This part carries the right-hand linear rail of a positioning table. Datum: the near post's dowel axis on its seat; x points to the side plate, y to the far post, z up.

- Post seats span x −24 to 18 and y ±30, and again around y 355. Each has a 4 mm dowel on its axis and M5 threads 8 mm before and behind it.
- The 15 mm rail is 470 mm long and starts at y −15. It sits at z 20, centred on x −2, with M4 holes every 60 mm from y 25.
- The left rail is the reference; this one is aligned to it.
- The side plate's face is at x 18. M6 screws enter at y 55, 175 and 285, and 6 mm dowels project 8 mm at y 115 and 230, all at z 10.
- Moving load: 70 N, with sag under 0.05 mm.
- Forty a year.

Rail, posts and side plate all meet here, so their faces and holes must agree. I mill the beam all over from 6061-T6, with the rail's seat, its threads and the post dowels' holes in one set-up.

It is 28 × 20 mm and as long as the rail. Between the posts 295 mm is free. As a simply supported beam it sags 70 × 295³/(48 × 69,000 × 18,667) = 0.03 mm.

The post screws lie under the rail, so their heads sink 5.5 mm into counterbores and are tightened before the rail goes on. The near post dowel passes through a reamed hole, the far one through a slot.

For the side plate's dowels there is one reamed hole and one slot 9 mm long that points at it. Two round holes could bind if the distances differ slightly. The post dowels, 355 mm apart in separate posts, could bind in the same way. So the near one has a round hole, and the far one a slot 4 mm wide and 4.5 mm long that points at it. This takes 0.25 mm either way and leaves 1 mm to the counterbores beside it; a slot 6 mm long would leave only 0.25 mm. The rail gets no locating pins, because it has to follow the reference rail.

CAD program (FreeCAD, mm):

```python
"""Right beam. Its origin is the middle of the near end, on the underside: x 4, y -15, z 0 from the brief's datum."""

import FreeCAD as App
import Part
from FreeCAD import Vector
from math import ceil

UP = Vector(0, 0, 1)
RIGHT = Vector(1, 0, 0)
PITCH = {4: 0.7, 6: 1}
CLEARANCE = {5: 5.5}
COUNTERBORE = {5: 9.5}


def about(middle, half):
    return middle - half, middle + half


def hole(shape, places, way, d, depth):
    """Holes from places on a face whose outward normal is way."""
    return shape.cut([Part.makeCylinder(d / 2, depth, place, way * -1) for place in places])


def hole_and_slot(shape, places, way, d, depth, length=0):
    """Slip fits for pairs of dowels that take any scatter in their distance: a hole for the first, and for the second a slot that points at it."""
    first, second = places
    length = length or 1.5 * d
    along = (first - second).normalize()
    side = way.cross(along) * (d / 2)
    end = along * (length / 2)
    straight = along * ((length - d) / 2)
    slot = Part.Wire([
        Part.LineSegment(second + straight + side, second - straight + side).toShape(),
        Part.Arc(second - straight + side, second - end, second - straight - side).toShape(),
        Part.LineSegment(second - straight - side, second + straight - side).toShape(),
        Part.Arc(second + straight - side, second + end, second + straight + side).toShape(),
    ])
    return hole(shape, [first], way, d, depth).cut(Part.Face(slot).extrude(way * -depth))


def tapped(shape, places, way, size, depth):
    """A blind thread; its core hole goes three pitches further."""
    shape = hole(shape, places, way, size, depth)
    return hole(shape, places, way, round(size - PITCH[size], 2), depth + 3 * PITCH[size])


def thread_depth(size, length, sunk, grip):
    """Full thread: a pitch and a half past the tip."""
    return ceil(2 * (length + sunk - grip + 1.5 * PITCH[size])) / 2


FACE_Y = 8
PANEL_T = 12
BASE_L = 415
BASE_Y = FACE_Y + PANEL_T
END_Y = BASE_Y + BASE_L
UPRIGHT_X = 212
UPRIGHT_D = 60
UPRIGHT_YS = (BASE_Y + UPRIGHT_D / 2, END_Y - UPRIGHT_D / 2)
INSIDE_X = 230
SIDE_T = 24
BEAM_W = 28
BEAM_H = 20
BEAM_Y = 35
BEAM_L = 470
BEAM_X = INSIDE_X - BEAM_W / 2
BEAM_SLOT_L = 4.5  # for the far dowel; short enough to leave 1 to the counterbores beside it
RAIL_H = 15
Y_RAIL_X = 210

AT_UPRIGHTS = [Vector(UPRIGHT_X - BEAM_X, y - BEAM_Y, BEAM_H) for y in UPRIGHT_YS]
BEAM_SCREWS = [Vector(place.x, y, place.z) for place in AT_UPRIGHTS for y in about(place.y, 8)]
Y_RAIL_SCREWS = [Vector(Y_RAIL_X - BEAM_X, y, BEAM_H) for y in range(40, BEAM_L, 60)]
SIDE_SCREWS = [Vector(BEAM_W / 2, y - BEAM_Y, BEAM_H / 2) for y in (105, 225, 335)]
SIDE_DOWELS = [Vector(BEAM_W / 2, y - BEAM_Y, BEAM_H / 2) for y in (165, 280)]

part = Part.makeBox(BEAM_W, BEAM_L, BEAM_H, Vector(-BEAM_W / 2, 0, 0))
part = hole(part, BEAM_SCREWS, UP, CLEARANCE[5], BEAM_H)
part = hole(part, BEAM_SCREWS, UP, COUNTERBORE[5], 5.5)
part = tapped(part, Y_RAIL_SCREWS, UP, 4, thread_depth(4, 20, 5.3, RAIL_H))
part = tapped(part, SIDE_SCREWS, RIGHT, 6, thread_depth(6, 30, 6.5, SIDE_T))
part = hole_and_slot(part, AT_UPRIGHTS, UP, 4, BEAM_H, BEAM_SLOT_L)  # the right posts' dowels, near and far
part = hole_and_slot(part, SIDE_DOWELS, RIGHT, 6, 32 + 3 - SIDE_T)

result = part
Part.show(result)
```
